- Job: hold two USB-to-CAN adapters above the computer in a small jumping robot, through every landing.
- Adapters: 52 long, 16 high, 36 mm wide, 30 g each, smooth cases without screw holes. Plugs and leads leave at the rear end.
- Support: two posts on separate frames, with M3 threads, 125 mm apart across the robot. Their tops are the datum.
- Below: the computer's top, 1.5 mm under the datum; it gives off warm air.
- Above: the cover, 31 mm over the datum.
- A bundle of leads up to 10 mm thick runs fore and aft over the middle, its centre 13 mm above the datum, and must be tied at both ends of the tray.
- An adapter should come out without tools.
- Five a year.

The adapters have no screw holes, so they snap in. Each lies between two ribs 3 mm high, under the barbs of two sprung arms 10 mm wide and 1.6 thick.

A barb overlaps the case by 0.6 mm. Bending an arm that far over its 16.2 mm height strains it by 1.5 × 1.6 × 0.6 / 16.2² = 0.55 %, which PA12 bears many times. The tray is sintered standing on its end, so the layers run along the arms and do not cross them.

The base is a 2 mm plate with a window under each adapter, and a 16 mm strip reaches out to the two posts. The 4 mm screw holes allow for error between posts that stand on separate frames.

Between the two inner arms 14 mm stays free for the leads. A finger at each end of the tray takes their cable tie. The barbs end 21 mm above the posts, well under the cover.

CAD program (build123d, mm):

```python
"""Adapter tray. It bridges the computer. Each bus adapter lies between two ribs, under the barbs of two sprung arms.
X runs backward, Y upward and Z to the robot's left, from the middle of the hips' axis. The datum, the tops of the posts, lies at Y = 113.5."""

from build123d import *

SIDE_WALL = (-43.5, 19, 113.5, 58.5, 61.5)  # a wall in front of each post, as high as the post: front, back, top, faces
TRAY_SCREW, TRAY_POST = (23.5, 62.5), 9  # on a post behind each side wall: along, outward
ADAPTER_SIZE, ADAPTER_AT = (52, 16, 36), (37, 27)  # along and outward
TRAY_WALL, TRAY_HOLE, TRAY_ARM, BARB = 2, 4, (10, 1.6), 0.6
BUNDLE = 10
SADDLE = (6, 3, 10)
LOOM_Z, LOOM_TIES = 126.5, (-2, 76)  # the leads that run forward over the computer are tied to both ends of the tray
CUT = Mode.SUBTRACT


def rod(start, end, d, mode=Mode.ADD):
    """A round bar, or with CUT a hole, between two points."""
    way = Vector(end) - Vector(start)
    with BuildSketch(Plane(start, z_dir=way)) as section:
        Circle(d / 2)
    extrude(section.sketch, amount=way.length, mode=mode)


def block(xs, ys, zs, mode=Mode.ADD, r=0):
    """A block between three pairs of limits; r rounds its edges along Z."""
    with BuildSketch(Plane.XY.offset(min(zs))) as section:
        with Locations((sum(xs) / 2, sum(ys) / 2)):
            size = abs(xs[1] - xs[0]), abs(ys[1] - ys[0])
            RectangleRounded(*size, r) if r else Rectangle(*size)
    extrude(section.sketch, amount=abs(zs[1] - zs[0]), mode=mode)


def outline(points):
    """A face from its corners, each with or without a radius."""
    with BuildSketch() as face:
        with BuildLine():
            Polyline(*[p[:2] for p in points], close=True)
        make_face()
        for x, y, r in (p for p in points if len(p) > 2):
            fillet(face.vertices().sort_by_distance((x, y, 0))[0], r)
    return face.sketch


def prism(points, w0, w1, mode=Mode.ADD, plane=Plane.XY):
    extrude(plane.offset(w0) * outline(points), amount=w1 - w0, dir=plane.z_dir, mode=mode)


def saddle(place):
    """A finger under the leads, with a lip at its tip. In the plane given, the leads run along Z, and their tie lies at the origin."""
    wide, thick, long = SADDLE
    section = [(x * wide / 2, -BUNDLE / 2 - y) for x, y in ((-1, thick), (1, thick), (1, 0), (-1, 0))]
    prism(section, -0.6 * long, 0.4 * long, plane=place)
    prism([(1.4 * x, y) for x, y in section], 0.25 * long, 0.4 * long, plane=place)


def saddle_foot(place):
    """Holds the finger above the tray's plate, with room for the tie under it."""
    wide, thick, long = SADDLE
    prism([(x * wide / 2, -BUNDLE / 2 - y) for x, y in ((-1, thick + 5), (1, thick + 5), (1, 0), (-1, 0))], -0.8 * long, -0.3 * long, plane=place)


LOOM_TIE_PLACES = [Plane((y, LOOM_Z, 0), x_dir=(0, 0, -way), z_dir=(way, 0, 0)) for y, way in zip(LOOM_TIES, (-1, 1))]


def upright(y, w, z0, z1, d, mode=Mode.ADD):
    rod((y, z0, w), (y, z1, w), d, mode)


def plan_block(ys, ws, zs, mode=Mode.ADD, r=2):
    """A block with its upright edges rounded."""
    prism([(y, w, r) for y, w in ((ys[0], ws[0]), (ys[1], ws[0]), (ys[1], ws[1]), (ys[0], ws[1]))], -zs[1], -zs[0], mode, Plane.XZ)


(long, high, wide), (y, w), (broad, thick) = ADAPTER_SIZE, ADAPTER_AT, TRAY_ARM
z0, z1 = SIDE_WALL[2], SIDE_WALL[2] + TRAY_WALL
end, half, catch = long / 2 + 0.3, w + wide / 2 + 4, z1 + high + 0.2
with BuildPart() as tray:
    plan_block((y - end - TRAY_WALL, y + end + TRAY_WALL), (-half, half), (z0, z1), r=1)
    plan_block((TRAY_SCREW[0] - 8, TRAY_SCREW[0] + 8), (-TRAY_SCREW[1] - TRAY_POST / 2, TRAY_SCREW[1] + TRAY_POST / 2), (z0, z1), r=4)
    for s in (1, -1):
        block((y + s * end, y + s * (end + TRAY_WALL)), (z1, z1 + 3), (1 - half, half - 1))
        plan_block((y - end + 8, y + end - 8), (s * w - wide / 2 + 6, s * w + wide / 2 - 6), (z0, z1), CUT, 4)
        upright(TRAY_SCREW[0], s * TRAY_SCREW[1], z0, z1, TRAY_HOLE, CUT)
        for k in (1, -1):
            side = s * w + k * (wide / 2 + 0.2)
            arm = [(z1, 0), (catch, 0), (catch, -BARB - 0.2), (catch + 2.5, 0.6), (catch + 2.5, thick), (z1, thick)]
            prism([(z, side + k * out) for z, out in arm], y - broad / 2, y + broad / 2, plane=Plane.YZ)
    block((LOOM_TIES[0] + 3, LOOM_TIES[1] - 3), (z0, z1), (-SADDLE[0], SADDLE[0]))
    for place in LOOM_TIE_PLACES:
        saddle(place)
        saddle_foot(place)

result = tray.part
```
